- Closes the back of a 30 mm spindle body, holds the rear bearing's seat in place and carries the cord's connector.
- Distances run rearward from the seat's back face. The cover presses on this face outside 24 mm diameter; air and lead ports lie within.
- Housing: 26.25 mm bore, M27x0.75 thread from 9.4 to 16.4 mm, smooth 27.5 mm bore from 16.7 to 21.6 mm, end at 22.4 mm. Nothing may stand out past that end except the connector.
- A dust cap, 17 mm across and 7.8 mm long, sits in the middle. Three leads coil once round it and run to the connector.
- Connector shell: M15x0.5, its foot seating at 17.9 mm. A 15 x 1.5 mm O-ring lies round it on the cover's back face.
- Up to 3 bar inside; coolant spray outside, IP57.
- Opened at our works for bearing changes. 3,000 a year.

No bearing is centred by this part, so it needs neither hardening nor grinding. Free-cutting stainless 303 resists the coolant and turns well. Skirt, thread and seal groove are cut in one chucking, the connector's thread in a second.

The 25.8 mm skirt reaches through the housing thread and clamps the seat. Its 24 mm bore leaves 3.5 mm round the dust cap for the coiled leads.

An O-ring with a 1 mm cord sits in a 26 mm groove inside the 27.5 mm bore. It is squeezed to 0.75 mm, a quarter. The pilot beside it has 0.06 mm of clearance.

At 3 bar the air pushes on 594 mm² with 178 N. The wall at the thread relief has 70 mm² and carries 2.5 MPa.

The cover ends flush, where a spanner can't grip its rim. Two 2.5 mm holes on a 22 mm circle take a face spanner and stay clear of the connector's O-ring.

The model, in OpenSCAD:

```openscad
// Rear cover.

$fn = 96;
eps = 0.01;

LENGTH = 166.9;
M27 = 27;
RELIEF_W = 1.5;
RELIEF_OUT = 25.8;
PILOT_BORE = 27.5;
PILOT_L = 5;
SEAL_D = 26;
SEAL_W = 1.5;
SEAL_LAND = 1.5;
EDGE = 0.2;
SEAT_X = 138.5;
SEAT_FLANGE = 6;
COVER_X = SEAT_X + SEAT_FLANGE;
COVER_L = LENGTH - COVER_X;
COVER_PILOT_Z = COVER_L - PILOT_L;
COVER_PILOT_D = PILOT_BORE - 0.06;
SKIRT_D = 25.8;
SKIRT_BORE = 24;
SKIRT_L = 11;
COVER_WALL = 5.5;
M15 = 15;
SHELL_DEPTH = 4.5;
COVER_HOLE = 13;
// for a face spanner
KEY_HOLE_D = 2.5;
KEY_HOLE_R = 11;
KEY_HOLE_DEPTH = 2.5;

COVER_RELIEF_D = M15 + 0.2;
COVER_RELIEF_Z = COVER_L - SHELL_DEPTH;
SEAL_Z = COVER_PILOT_Z + SEAL_LAND;

module half_section() {
    outside = [
        [SKIRT_D / 2 - EDGE, 0],
        [SKIRT_D / 2, EDGE],
        [SKIRT_D / 2, SKIRT_L],
        [M27 / 2, SKIRT_L + 0.6],
        // thread relief
        [M27 / 2, COVER_PILOT_Z - RELIEF_W],
        [RELIEF_OUT / 2, COVER_PILOT_Z - RELIEF_W],
        [RELIEF_OUT / 2, COVER_PILOT_Z],
        [M27 / 2, COVER_PILOT_Z],
        [COVER_PILOT_D / 2, COVER_PILOT_Z + 0.4],
        // seal groove
        [COVER_PILOT_D / 2, SEAL_Z],
        [SEAL_D / 2, SEAL_Z],
        [SEAL_D / 2, SEAL_Z + SEAL_W],
        [COVER_PILOT_D / 2, SEAL_Z + SEAL_W],
        [COVER_PILOT_D / 2, COVER_L - EDGE],
        [COVER_PILOT_D / 2 - EDGE, COVER_L]
    ];
    // from the top down
    inside = [
        [M15 / 2 + 0.3, COVER_L],
        [M15 / 2, COVER_L - 0.3],
        // thread relief
        [M15 / 2, COVER_RELIEF_Z + RELIEF_W],
        [COVER_RELIEF_D / 2, COVER_RELIEF_Z + RELIEF_W],
        [COVER_RELIEF_D / 2, COVER_RELIEF_Z],
        [COVER_HOLE / 2, COVER_RELIEF_Z],
        [COVER_HOLE / 2, COVER_L - COVER_WALL + EDGE],
        [COVER_HOLE / 2 + EDGE, COVER_L - COVER_WALL],
        [SKIRT_BORE / 2, COVER_L - COVER_WALL],
        [SKIRT_BORE / 2, EDGE],
        [SKIRT_BORE / 2 + EDGE, 0]
    ];
    polygon(concat(outside, inside));
}

// A blind hole with its drill point, down from the origin.
module drilled(d, depth) {
    rotate_extrude()
        polygon([[0, -depth - 0.3 * d], [d / 2, -depth], [d / 2, eps], [0, eps]]);
}

difference() {
    rotate_extrude() half_section();
    for (a = [0, 180])
        rotate([0, 0, a])
            translate([KEY_HOLE_R, 0, COVER_L])
                drilled(KEY_HOLE_D, KEY_HOLE_DEPTH);
}
```
